- Sits between a turning adjusting screw and the range spring of a gas regulator, so that the screw compresses the spring without twisting it.
- Datum: the spring's upper end with the screw backed out.
- Spring: 27 mm outside, 17 mm inside, up to 864 N.
- Screw: stainless steel, with a greased ball end of 5 mm radius on a 7 mm tip. The ball's lowest point lies 2.2 mm above the datum, on the axis.
- Cap: a plain bore of 29 mm surrounds the plate, which slides 7 mm down it.
- The whole control may take at most 2 N m to turn, and the screw's thread alone needs about 0.85 N m.
- Dry air at -40 to 66 °C; no contact with the process gas.
- 1,200 a year.

Friction under the ball adds to the torque on the knob, so the contact is kept small and of unlike metals: brass under a stainless screw. The seat is a 6 mm dimple left by a 140° drill point. The ball touches it on a circle of 1.7 mm radius. At an assumed friction of 0.15 the drag is 864 × 0.15 × 1.71 / sin 70° = 0.24 N m. A flat collar bearing further out would drag more.

A 16.5 mm spigot, 4 mm long, centres the spring with 0.25 mm a side. The 28.6 mm plate has 0.2 mm a side in the bore, so it cannot wander off the axis.

The plate is 3 mm thick. Bending at the spigot's edge is 6 × 864 × 2.75 / (π × 16.5 × 3²) = 31 MPa, low for brass.

C360 cuts cleanly, and all its forms are round, so it is turned from bar.

CAD program (build123d, mm):

```python
"""Spring plate."""

import math
from build123d import *

DRILL_POINT = 140
PLATE_D, PLATE_T, SPIGOT_D, SPIGOT_H, DIMPLE_D = 28.6, 3, 16.5, 4, 6
DIMPLE_DEEP = DIMPLE_D / 2 / math.tan(math.radians(DRILL_POINT / 2))


def half_section(*corners):
    """Half section of a round piece, from (diameter, height) corners."""
    with BuildSketch(Plane.XZ) as section:
        Polygon(*[(d / 2, z) for d, z in corners], align=None)
    return section.sketch


def disc(d, z0, z1, mode=Mode.ADD):
    with Locations((0, 0, (z0 + z1) / 2)):
        Cylinder(d / 2, abs(z1 - z0), mode=mode)


def rim(piece, d, z):
    """The round edge of diameter d at height z."""
    circles = piece.edges().filter_by(GeomType.CIRCLE)
    return [e for e in circles if abs(2 * e.radius - d) < 0.01 and (e.arc_center - Vector(0, 0, z)).length < 0.01]


with BuildPart() as plate:
    disc(PLATE_D, 0, PLATE_T)
    disc(SPIGOT_D, -SPIGOT_H, 0)
    chamfer(rim(plate, SPIGOT_D, -SPIGOT_H) + rim(plate, PLATE_D, PLATE_T), 0.5)
    revolve(half_section((0, PLATE_T), (DIMPLE_D, PLATE_T), (0, PLATE_T - DIMPLE_DEEP)), Axis.Z, mode=Mode.SUBTRACT)

result = plate.part
```
